Closing the rear of a console server's steel case, this piece holds two mains inlets and lets sockets through (mm; x from the middle seen from outside, z from the case's underside). The floor's top is at z 1, the cover's inside at z 42.4 and x ±216; M3 screws come through both at x ±62.75 and ±188.25, and through the cover's sides at z 21.7, all 7 in from the outer face. USB sockets 13.4 wide stand at x 130, 153 and 176 (opening top z 24.8), a 16 wide jack at 100 (top 22.1), all from z 8, a 27 wide card slot at 68, z 9.2, and a 19 by 7.2 terminal at 36, z 11.2; snap-in inlets at -70 and -155, z 22, need 27.5 by 20 in 1 mm sheet, M4 earth studs stand at -98, -183 and -200, z 14, each cord needs a tie point, warm air needs holes under 5, and 4,000 are made yearly.

The inlets snap into 1 mm sheet, so the panel is 1.0 mm galvanised steel, turret-punched, bent four times and powder-coated.

Its wall starts at z 1, so the bottom flange lies on the case floor. That flange, the top lip and the two corner tabs are all 14 mm deep. The M3 nuts sit at their middle, 7 mm in, and receive screws from below, above and the sides.

The USB and jack openings leave 0.5 mm on each side of the sockets and start at z 7.4, so the panel can be pushed over a finished board.

Beside each inlet a bridge 4 mm wide is pressed 2.5 mm outwards from the sheet. A reusable cable tie passes behind it and holds the cord, with no part added to the panel.

Between the inlets and the terminal is a field of forty 4.5 mm holes with 1.5 mm webs.

The part in FreeCAD (millimetres):

```python
"""Rear panel."""

import FreeCAD as App
import Part
from FreeCAD import Vector

W = 434
H = 43.4
T = 1.0
R = 0.8
PLAY = 0.3
PAN_W, PAN_H = W - 2 * (T + PLAY), H - T
FLAT_X, WALL_TOP = PAN_W / 2 - R - T, PAN_H - R - T  # where the bends begin
LIP = 14  # depth of the top lip, bottom flange and corner tabs
SCREW_X, SCREW_Y = [125.5 * (i - 1.5) for i in range(4)], 7
NUT = {3: (4.2, 6.3, 1.5), 4: (5.4, 7.9, 2)}  # self-clinching nuts: hole, body, height
REAR_VENT_X = -5
VENT_D, VENT_PITCH, VENT_COUNT = 4.5, (10.4, 6), (5, 4)  # two such grids, staggered: 51% open
VENT_GRIDS = [(s * VENT_PITCH[0] / 4, s * VENT_PITCH[1] / 4) for s in (-1, 1)]
STANDOFF = 6
BOARD_T = 1.6
BOARD_TOP = STANDOFF + BOARD_T
FEED_X = (70, 155)
STUD_D = 4
STUD_Z = 14
BOND_X = 200
STUD_X = [*[x + 28 for x in FEED_X], BOND_X]
SILL = 7.4

TWIN_X = (130, 153, 176)
TWIN_WINDOW = (14.4, 24.8)  # width and top of its opening
SENSOR_X = 100
SENSOR_WINDOW = (17, 22.1)
CARD_X = 68
CARD_Z = 9.2
TERMINAL_X = 36
TERMINAL = (19, 9.2, 7.2)
INLET_Z = 22
INLET_HOLE = (27.5, 20)
TIE, TIE_X = (16, 4, 2.5), 27  # bridge for a cord tie beside each inlet


def window(x, w, top):
    return x, (top + SILL) / 2, w, top - SILL


REAR_WINDOWS = [*[window(x, *TWIN_WINDOW) for x in TWIN_X], window(SENSOR_X, *SENSOR_WINDOW), (CARD_X, CARD_Z, 28, 5),
                (TERMINAL_X, BOARD_TOP + TERMINAL[2] / 2, TERMINAL[0] + 1, TERMINAL[2] + 1),
                *[(-x, INLET_Z, *INLET_HOLE) for x in FEED_X]]


def rounded_block(width, length, y, radius):
    """Block that starts at y, with its two upright edges there rounded."""
    block = Part.makeBox(width, LIP, length, Vector(-width / 2, y, 0))
    edges = [
        e for e in block.Edges
        if abs(e.CenterOfMass.y - y) < 1e-6 and abs(e.CenterOfMass.z - length / 2) < 1e-6
    ]
    return block.makeFillet(radius, edges)


def bent(width, length):
    """Sheet bent to a U that runs along z, with its back on y = 0 and its legs towards +y."""
    outer = rounded_block(width, length, 0, R + T)
    inner = rounded_block(width - 2 * T, length, T, R)
    return outer.cut(inner)


# wall with its top lip and bottom flange, then the corner tabs
lips = (
    bent(PAN_H - T, 2 * FLAT_X)
    .rotated(Vector(0, 0, 0), Vector(0, 1, 0), 90)
    .translated(Vector(-FLAT_X, 0, (PAN_H + T) / 2))
)
tabs_bottom = T + R + T
tabs = bent(PAN_W, WALL_TOP - tabs_bottom).translated(Vector(0, 0, tabs_bottom))
panel = lips.fuse(tabs).removeSplitter()

cutters = [Part.makeBox(w, T, h, Vector(x - w / 2, 0, z - h / 2)) for x, z, w, h in REAR_WINDOWS]

# nut holes in the lip and flange, and in the tabs
for x in SCREW_X:
    cutters.append(Part.makeCylinder(NUT[3][0] / 2, H, Vector(x, SCREW_Y, 0)))
cutters.append(Part.makeCylinder(NUT[3][0] / 2, W, Vector(-W / 2, SCREW_Y, H / 2), Vector(1, 0, 0)))

for dx, dz in VENT_GRIDS:
    for i in range(VENT_COUNT[0]):
        for j in range(VENT_COUNT[1]):
            x = REAR_VENT_X + dx + (i - (VENT_COUNT[0] - 1) / 2) * VENT_PITCH[0]
            z = H / 2 + dz + (j - (VENT_COUNT[1] - 1) / 2) * VENT_PITCH[1]
            cutters.append(Part.makeCylinder(VENT_D / 2, T, Vector(x, 0, z), Vector(0, 1, 0)))

for x in STUD_X:
    cutters.append(Part.makeCylinder(STUD_D / 2, T, Vector(-x, 0, STUD_Z), Vector(0, 1, 0)))

panel = panel.cut(cutters)


def trapezoid(x, base, height):
    """Bar across the wall at x, with 45 degree ends, rising outwards from the wall's inner face."""
    points = [(0, -base / 2), (0, base / 2), (-height, base / 2 - height), (-height, height - base / 2)]
    outline = [Vector(x - width / 2, T + y, INLET_Z + z) for y, z in points]
    return Part.Face(Part.makePolygon(outline + outline[:1])).extrude(Vector(width, 0, 0))


length, width, rise = TIE
for x in FEED_X:
    panel = panel.fuse(trapezoid(TIE_X - x, length + 2 * T, rise + T))
    panel = panel.cut(trapezoid(TIE_X - x, length - T, rise))

result = panel.removeSplitter()
Part.show(result)
```
